- Cross bar at the nose of a welded frame that hangs on a rope. It carries a mast foot, two castors and a pull handle. Datum: the bar's middle.
- Two frame rails, 40 mm square tube, butt on its rear face. They are centred at ±185.5 mm and run 28 degrees off square, so each covers 45.3 mm of that face. Tops and undersides must be flush.
- Mast foot: vertical M8 bolts at ±46 mm.
- Castors: vertical M12 stems at ±163 mm.
- Handle: horizontal M6 bolts at ±80 mm, at mid-height, with the handle in front.
- Each bolt runs in a bonded crush sleeve, 4 mm larger outside than the bolt and 1 mm larger inside, which seats on the inside of the far wall. Sleeves enter from above for the mast, from below for the castors and from behind for the handle.
- Worst load: the mast presses down with 2.0 kN and forward with 0.8 kN when the rope's winch stalls. When the safety line catches, it is 1.5 kN down and 1.0 kN forward.
- Outdoors, wet. 50 a year.

The rails set the section: 40 mm square tube keeps top and underside flush, and 6061-T6 welds to them. Their outer edges reach 208 mm from the middle, so I saw the bar to 420 mm and both joints land fully on it.

The mast's 2.0 kN arrives as 1.0 kN at each ±46 mm bolt, 139.5 mm inside the rail's middle. That is 140 N m. With a 3 mm wall and the bolt holes taken out, about 4,000 mm3 of section modulus is left, giving 35 MPa. The 0.8 kN forward adds 56 N m, or 11 MPa. That makes 46 MPa; the safety line's catch makes 40 MPa. This leaves room for the softening beside the welds.

Every bolt line has two hole sizes. The entry wall is opened to the sleeve plus 0.2 mm: 12.2 for M8, 16.2 for M12 and 10.2 for M6. The far wall gets only 9, 13 and 7 mm, so the sleeve has a ledge to seat on. All are drilled in a jig, and the bar is powder coated after welding, with the sleeves' entry holes plugged: powder on their walls would take up most of that 0.2 mm. The sleeves are bonded in after coating.

The model, in build123d:

```python
"""Nose bar."""

import math
from build123d import *

LINER_OVER = 4
LINER_WALL = 1.5
LINED = {d: d + LINER_OVER + 0.2 for d in (6, 8, 10, 12)}  # the liners' holes
TUBE, WALL, RAIL_WALL, HEAVY_WALL = 40, 1.5, 2.5, 3  # this bar has the heavy wall
KNEE_U, TAPER = 530, 28
STRUT_U, NOSE_U, NOSE_L = 1125, 1480, 420
CHEEK_BOLT_U = (70, 220, 370)
HOSE_EYE_U = (1290, 1340)
HANDLE_SPAN = 160
CASTOR_Y = 163
FOOT_BOLT = 26  # from the tube's side
SOCKET = 45
STRUT_FROM = 190
STRUT_LOCK_W = 272
STRUT_BOLT_W = (465, 500)
GUSSET_BOLT_S = (660, 750)
LUG_BOLT_S = (935, 1013)
FORK_BOLT_S = (1076, 1125)
BRACKET_BOLT = 22
BEAM_W = 60
BEAM_WALL = 4
JIB_W = 50
HEAD_BOLT_X = (-485, -310)
TIEBACK_X = 1065


def cos(angle):
    return math.cos(math.radians(angle))


def tan(angle):
    return math.tan(math.radians(angle))


def facing(origin, z, x=None):
    """A place at origin whose own z points along z."""
    return Plane(origin, x_dir=x, z_dir=z).location


Y = Vector(0, 1, 0)
Z = Vector(0, 0, 1)
UP = (Align.CENTER, Align.CENTER, Align.MIN)
SIDES = (1, -1)
FOOT_BOLTS = [(u, s * (tube / 2 + FOOT_BOLT)) for u, tube in ((NOSE_U, TUBE), (STRUT_U, SOCKET)) for s in SIDES]
LINERS = {"Small liner": (6, TUBE, WALL), "Frame liner": (8, TUBE, WALL), "Foot liner": (8, TUBE, HEAVY_WALL),
          "Castor liner": (12, TUBE, HEAVY_WALL), "Beam liner": (10, JIB_W, BEAM_WALL), "Handle liner": (6, TUBE, HEAVY_WALL),
          "Rail liner": (8, TUBE, RAIL_WALL), "Tieback liner": (12, BEAM_W, BEAM_WALL)}  # bolt, the tube's width, its wall
LINED_TUBES = {  # liner, its places along the tube, the side that it goes in from
    "Leg": [("Frame liner", (BRACKET_BOLT, -BRACKET_BOLT), Z), ("Small liner", CHEEK_BOLT_U, -Y)],
    "Strut bar": [("Foot liner", [y for u, y in FOOT_BOLTS if u == STRUT_U], Z)],
    "Nose bar": [("Foot liner", [y for u, y in FOOT_BOLTS if u == NOSE_U], Z), ("Castor liner", (CASTOR_Y, -CASTOR_Y), -Z),
                 ("Handle liner", (HANDLE_SPAN / 2, -HANDLE_SPAN / 2), Y)],
    "Rail": [("Rail liner", [(u - KNEE_U) / cos(TAPER) for u in HOSE_EYE_U], Z)],
    "Mast": [("Frame liner", (0, *LUG_BOLT_S), Z), ("Small liner", GUSSET_BOLT_S + FORK_BOLT_S, Z)],
    "Strut": [("Frame liner", [STRUT_LOCK_W - STRUT_FROM], Y), ("Small liner", [w - STRUT_FROM for w in STRUT_BOLT_W], Z)],
    "Jib": [("Beam liner", HEAD_BOLT_X, Y)],
    "Beam": [("Tieback liner", [TIEBACK_X], -Y)],
}


def drill(d, spots, way, depth=None):
    """Holes of diameter d: right through along way, or depth deep from each spot."""
    with Locations(*[facing(spot, way) for spot in spots]):
        Cylinder(d / 2, depth or 400, align=UP if depth else Align.CENTER, mode=Mode.SUBTRACT)


def slab(x, y, z, mode=Mode.ADD):
    """A block between two values on each axis."""
    with Locations((x[0], y[0], z[0])):
        Box(x[1] - x[0], y[1] - y[0], z[1] - z[0], align=Align.MIN, mode=mode)


def box_tube(x0, x1, w=TUBE, h=TUBE, wall=WALL, mitres=(0, 0)):
    """Box section along x; a mitre moves its cut by tan(mitre) * y."""
    with BuildSketch() as plan:
        a, b = (w / 2 * tan(m) for m in mitres)
        Polygon((x0 - a, -w / 2), (x1 - b, -w / 2), (x1 + b, w / 2), (x0 + a, w / 2), align=None)
    extrude(plan.sketch, h / 2, both=True)
    slab((x0 - w, x1 + w), (wall - w / 2, w / 2 - wall), (wall - h / 2, h / 2 - wall), Mode.SUBTRACT)


def liner_holes(tube):
    """The liner's size in the wall that it goes in by, the bolt's in the wall that it seats on."""
    for piece, places, side in LINED_TUBES[tube]:
        d, spots = LINERS[piece][0], [(x, 0, 0) for x in places]
        drill(d + LINER_OVER - 2 * LINER_WALL, spots, side)
        drill(LINED[d], spots, side, TUBE)


with BuildPart() as bar:
    box_tube(-NOSE_L / 2, NOSE_L / 2, wall=HEAVY_WALL)
    liner_holes("Nose bar")

result = bar.part
```
